Two cables, 28 and 15 mm thick, run along a robot's arm in a steel channel, and at three places something must grip them without cutting into their jackets. The channel is 50 mm wide inside and 24 mm deep, and button heads 3.3 mm high stand on its floor between the gripping places. At each place a steel band 12 mm wide is drawn round channel and grip, until its inside is 35.5 mm above the channel's floor. The cables must stay clear of the screw heads and must not creep as the arm swings, and they have to go in sideways, since their ends carry plugs. Oil and spatter are about. With three in each of 400 robots, 1,200 are needed a year.

The grip has to be soft, oil-proof and easy to open, so it is a block of nitrile rubber, 12 mm thick like the band is wide. Its whole shape is one outline, which a water jet cuts from sheet; in rubber this thick, a laser would char the edges that touch the cables.

The block fills the channel's 50 mm and stands 37 mm high. The band stops at 35.5 mm, so it squeezes the rubber by 1.5 mm, and that is what grips the cables. The front corners have a radius of 10 mm, round which the band lies without a kink.

Two holes of 28 and 15 mm hold the cables. The larger leaves 4.5 mm of rubber under the harness, more than the 3.3 mm of the screw heads. A 2 mm slit runs from each hole to the nearer side. The front half then hangs only on the 3 mm web between the holes and folds open to let the cables in; the band nearly closes the slits again.

CAD program (FreeCAD, mm):

```python
"""Cable saddle. The rail is the steel channel: x = 0 is the outside of its back, its floor is at x = -2, and the saddle rises from there along -x. Its back is glued into the rail. It stands proud, so that the band nearly shuts its slits and grips both cables; it keeps them off the rail's ends and screws"""

import math
import FreeCAD as App
import Part
from FreeCAD import Vector

HARNESS_D, WELD_CABLE_D = 28, 15  # five leads of 9 round the gas hose of 7 make 25, without their sleeve
RAIL = 2
RAIL_HALF = 27
CLAMP_WIDTH = 12
SADDLE_HEIGHT = 39
SADDLE_SLIT = 2
RAIL_CABLES = [(-20.5, -9), (-20.5, 15.5)]  # harness and welding cable, from the middle of the rail's back

half = RAIL_HALF - RAIL
bottom = -CLAMP_WIDTH / 2
saddle = Part.makeBox(SADDLE_HEIGHT - RAIL, 2 * half, CLAMP_WIDTH, Vector(-SADDLE_HEIGHT, -half, bottom))
for x, radius in ((-RAIL, RAIL), (-SADDLE_HEIGHT, 10)):
    corners = [e for e in saddle.Edges
               if abs(e.CenterOfMass.x - x) < 1e-4
               and abs(abs(e.CenterOfMass.y) - half) < 1e-4
               and abs(e.CenterOfMass.z) < 1e-4]
    saddle = saddle.makeFillet(radius, corners)

for (x, y), d in zip(RAIL_CABLES, (HARNESS_D, WELD_CABLE_D)):
    side = math.copysign(1, y)
    hole = Part.makeCylinder(d / 2, CLAMP_WIDTH + 2, Vector(x, y, bottom - 1))
    hole.rotate(Vector(x, y, 0), Vector(0, 0, 1), 90 * side)  # the cylinder's seam falls in the slit
    slit = Part.makeBox(SADDLE_SLIT, d, CLAMP_WIDTH + 2,
                        Vector(x - SADDLE_SLIT / 2, side * half - d / 2, bottom - 1))
    saddle = saddle.cut(hole).cut(slit)

result = saddle
Part.show(result)
```
